- Closes the top of a lift-out filter basket in a pool robot. The owner takes it off to empty the basket and may put it back either way round.
- Datum: the basket's rim, at its centre.
- Rim: 250 × 86.3 mm outside, corners of 6 mm, wall 2 mm.
- The basket has four barbs, two on each long side, 90 mm either side of the middle. Each is 18 mm wide, stands out 1.6 mm, slopes on top and has its flat underside 13 mm below the rim.
- Beyond the long sides there is 2.7 mm of room.
- The machine's lid lies about 39.7 mm above the rim at the middle. Nothing else holds the basket down.
- With clogged meshes the water pushes upward with up to 5 kPa. Trapped air must get out.
- Chlorinated water; 40,000 a year.

The upward push is 0.005 × 250 × 86 = about 108 N, so the cover must both grip the basket and keep it in its place. Polypropylene suits tabs that are sprung off at every emptying.

A 2 mm plate lies on the rim. A skirt inside and lips outside hold the thin wall between them. Four tabs, 30 mm wide and 17 mm deep, have windows that snap over the barbs with 0.2 mm to spare below.

A fin in the middle rises 39.1 mm, about 0.6 mm short of the lid, so a lifting basket soon comes to rest. It also stiffens the plate and serves as a grip. Tabs and fin are symmetrical, so the cover fits either way round.

Two 3 mm holes let out the air that a wet mesh holds back. In the mould, two slides pierce the tabs' windows.

CAD program (FreeCAD, mm):

```python
"""Filter cover. The centre of the basket's rim is at x = 0, y = 18.35. z = 0 is the basket's rim, which lies between its skirt and its lips. It fits either way round; its fin stands close under the lid and keeps the basket down."""

import math
import FreeCAD as App
import Part
from FreeCAD import Vector

DRAFT = 1  # walls, degrees
FINE = 0.6  # bosses, ribs and bores, degrees
GAP = 0.3  # between mouldings
BASKET_X = 125
BASKET_IN = -24.8
BASKET_OUT = 61.5
BASKET_WALL = 2
LIP_X = 72
LIP_T = 1.6
LIP_H = 9.5
CLASP_X = 90
CLASP_W = 18
CLASP_Z = 13
CLASP_H = 5
TAB_W, TAB_H, FIN_H, COVER_FIT = 30, 17, 39.1, 0.1


def lean(depth, angle=DRAFT):
    """What a drafted wall gives way over a depth."""
    return abs(depth) * math.tan(math.radians(angle))


def outline(oblong, inset=0, z=0):
    """The edges of an oblong (x0, x1, y0, y1, radius), anticlockwise, moved inward by inset."""
    x0, x1, y0, y1, r = oblong
    x0, x1, y0, y1 = x0 + inset, x1 - inset, y0 + inset, y1 - inset
    r = r and r - inset
    runs = []
    for k, (x, y) in enumerate([(x0 + r, y0 + r), (x1 - r, y0 + r), (x1 - r, y1 - r), (x0 + r, y1 - r)]):
        angles = [math.radians(180 + 90 * k + a) for a in (0, 45, 90)]
        runs.append([Vector(x + r * math.cos(a), y + r * math.sin(a), z) for a in angles])
    edges = []
    for k, (start, crown, end) in enumerate(runs):
        if r:
            edges.append(Part.Arc(start, crown, end).toShape())
        edges.append(Part.makeLine(end, runs[(k + 1) % 4][0]))
    return edges


def layered(*levels):
    """A solid through outlines (oblong, z, inset), straight from each to the next."""
    rims = [outline(oblong, inset, z) for oblong, z, inset in levels]
    faces = [Part.Face(Part.Wire(rims[0])), Part.Face(Part.Wire(rims[-1]))]
    for low, high in zip(rims, rims[1:]):
        for a, b in zip(low, high):
            if isinstance(a.Curve, Part.Line):
                (a0, a1), (b0, b1) = [[v.Point for v in e.Vertexes] for e in (a, b)]
                faces.append(Part.Face(Part.makePolygon([a0, a1, b1, b0, a0])))
            else:
                faces.extend(Part.makeLoft([Part.Wire([a]), Part.Wire([b])], False, True).Faces)
    return Part.makeSolid(Part.makeShell(faces))


def drafted(oblong, start, end, inset=0, angle=DRAFT):
    """An outline drawn from start to end along z; it narrows on the way, or widens if the angle is negative."""
    return layered((oblong, start, inset), (oblong, end, inset + lean(end - start, angle)))


CLASPS = [
    App.Placement(Vector(x, y, 0), App.Rotation(Vector(0, 0, 1), turn))
    for y, turn in ((BASKET_OUT, 0), (BASKET_IN, 180))
    for x in (CLASP_X, -CLASP_X)
]  # y points out of the wall


def clasp_window(reach=LIP_T + 1):
    return Part.makeBox(CLASP_W + 2, reach - GAP, CLASP_H + 0.6, Vector(-CLASP_W / 2 - 1, GAP, -CLASP_Z - 0.2))


rim = (-BASKET_X, BASKET_X, BASKET_IN, BASKET_OUT, 6)
middle, beyond = (BASKET_IN + BASKET_OUT) / 2, GAP + LIP_T

plate = drafted((-BASKET_X, BASKET_X, BASKET_IN - beyond, BASKET_OUT + beyond, 6), 0, BASKET_WALL)

skirt = layered(
    (rim, 0, BASKET_WALL + COVER_FIT),
    (rim, -5, BASKET_WALL + COVER_FIT + lean(5)),
    (rim, -7, BASKET_WALL + 0.9),
)
skirt = skirt.cut(drafted(rim, 0, -7, BASKET_WALL + COVER_FIT + LIP_T, -FINE))

lips = [
    drafted((-LIP_X, LIP_X, y, y + LIP_T, 0), 0, -LIP_H, angle=FINE)
    for y in (BASKET_IN - beyond, BASKET_OUT + GAP)
]

tab = drafted((-TAB_W / 2, TAB_W / 2, GAP, beyond, 0), 0, -TAB_H, angle=FINE).cut(clasp_window())
tabs = [tab.transformed(clasp.toMatrix()) for clasp in CLASPS]

front = [Vector(x, -2, z) for x, z in ((55, 0), (28, FIN_H), (-28, FIN_H), (-55, 0), (55, 0))]
front = Part.Face(Part.makePolygon(front)).extrude(Vector(0, 4, 0))
shoulders = [e for e in front.Edges if abs(e.CenterOfMass.z - FIN_H) < 1e-6 and abs(e.CenterOfMass.y) < 1e-6]
front = front.makeFillet(14, shoulders)
fin = drafted((-60, 60, -1.1, 1.1, 0), BASKET_WALL, FIN_H + 2, angle=FINE).common(front)
fin = fin.translated(Vector(0, middle, 0))

cover = plate.multiFuse([skirt, *lips, *tabs, fin]).removeSplitter()
for side in (1, -1):  # a wet mesh holds air; it leaves here
    cover = cover.cut(Part.makeCylinder(1.5, BASKET_WALL, Vector(side * CLASP_X, middle, 0)))

result = cover
Part.show(result)
```
